In a pool cleaner's flooded gearbox, this shaft takes drive from a slip clutch to a mitre gear near each end, at 100 rpm and at most 0.6 N m, all of which may go to one side. From its middle, each side has a bush of 8 mm bore from 59.4 to 64.9 mm, a mitre gear from 65 to 75 mm whose 8 mm bore has a flat 2.84 mm from the axis, and the end of an output hub whose 5.21 mm bore, from 78.1 to 85.8 mm, must be kept in line although it may turn the other way. On the right, the clutch's loose gear ends at 50 mm, its plate drives the shaft through a 3 mm cross pin at 34 mm, and its spring pushes with up to 35 N on a washer whose far face is at 13.2 mm; gears and washer need holding endwise, and 20,000 shafts are made a year.

The shaft is 316 bar, turned and ground to 7.92 mm, to run in 8 mm bushes in pool water. Both ends step down to 4.96 mm pilots, 8 mm long, which run in the output hubs and keep three shafts in line. A 0.4 mm fillet eases each step.

Flats 2.8 mm from the axis drive the mitre gears. They are only 12.6 mm long and start at 64.8 mm, so the bushes run on practically the full round.

Four clip grooves hold the pieces endwise: one outside each mitre gear, one at 50 mm for the clutch gear, and one under the washer, which takes the spring's push. The pin's hole is reamed to 2.98 mm, a press fit.

The grooves, 6 mm at the bottom, are the weakest section in torsion. With all 0.6 N m on one side, 16 × 600 / (π × 6³) gives 14 MPa.

CAD program (build123d, mm):

```python
"""Cross shaft."""

from build123d import *

WALL = 2.5
FACE = 8
LAY_IN = 43
SHAFT_D = 7.92
SHAFT_FLAT = 2.8
RAMP_HIGH = 1.5
CLUTCH_PIN_AT = 34
CLUTCH_PIN_D = 3
CLUTCH_SPRING_LONG = 24
MITRE_Y = 89
MITRE_BACK = 24
SHAFT_CLIP_AT = 13.8
CROSS_END = 11.6
PILOT_END_D = 4.96
PILOT_END_LONG = 8
CLIP_6 = (6, 12, 0.7)
WASHER_8 = (8.4, 16, 1.6)
CLUTCH_FACE = LAY_IN - 0.2  # places along the cross shaft, from the centre plane to the right
CLUTCH_SPRING_AT = CLUTCH_FACE - RAMP_HIGH - WALL
CROSS_GEAR_OUT = LAY_IN + FACE - 1
CROSS_CLIPS = (CROSS_GEAR_OUT + CLIP_6[2], CLUTCH_SPRING_AT - CLUTCH_SPRING_LONG - WASHER_8[2])


def rod(x, y, d, z0, z1):
    return Solid.make_cylinder(d / 2, abs(z1 - z0), Plane((x, y, min(z0, z1))))


def clip_groove(clip, face, d):
    """The groove of an E-clip whose lower side lies at face."""
    return rod(0, 0, d + 1, face - 0.025, face + clip[2] + 0.025) - rod(0, 0, clip[0], face - 1, face + 2)


CROSS_SHAFT = dict(d=SHAFT_D, ends=(CROSS_END - MITRE_Y - PILOT_END_LONG, MITRE_Y - CROSS_END + PILOT_END_LONG), clip=CLIP_6, flat=SHAFT_FLAT,
                   clips=[SHAFT_CLIP_AT - MITRE_Y - CLIP_6[2], CROSS_CLIPS[1] - CLIP_6[2], CROSS_GEAR_OUT, MITRE_Y - SHAFT_CLIP_AT],
                   flats=[(CROSS_END - MITRE_Y, MITRE_BACK - MITRE_Y + 0.2), (MITRE_Y - MITRE_BACK - 0.2, MITRE_Y - CROSS_END)], pilots=(PILOT_END_D, PILOT_END_LONG))
SHAFT_CHAMFER = 0.5
SHAFT_FILLET = 0.4


def shaft(d, ends, clip, clips, flat, flats, pilots=(0, 0)):
    pilot_d, pilot_long = pilots
    with BuildPart() as bar:
        add(rod(0, 0, d, ends[0] + pilot_long, ends[1] - pilot_long))
        chamfer(bar.edges().filter_by(GeomType.CIRCLE), SHAFT_CHAMFER)
        if pilot_long:
            add(rod(0, 0, pilot_d, *ends))
            first, *roots, last = bar.edges().filter_by(GeomType.CIRCLE).group_by(SortBy.RADIUS)[0].sort_by(Axis.Z)
            fillet(roots, SHAFT_FILLET)
            chamfer([first, last], SHAFT_CHAMFER)
        add([clip_groove(clip, face, d) for face in clips], mode=Mode.SUBTRACT)
        with BuildSketch(Plane.XZ):
            for z0, z1 in flats:
                with Locations((flat, z0)):
                    Rectangle(d, z1 - z0, align=Align.MIN)
        extrude(amount=d, both=True, mode=Mode.SUBTRACT)
    return bar.part


with BuildPart() as bar:
    add(shaft(**CROSS_SHAFT))
    with Locations(Plane.YZ * Pos(0, CLUTCH_PIN_AT)):
        Cylinder(CLUTCH_PIN_D / 2 - 0.01, 2 * SHAFT_D, mode=Mode.SUBTRACT)

result = bar.part
```
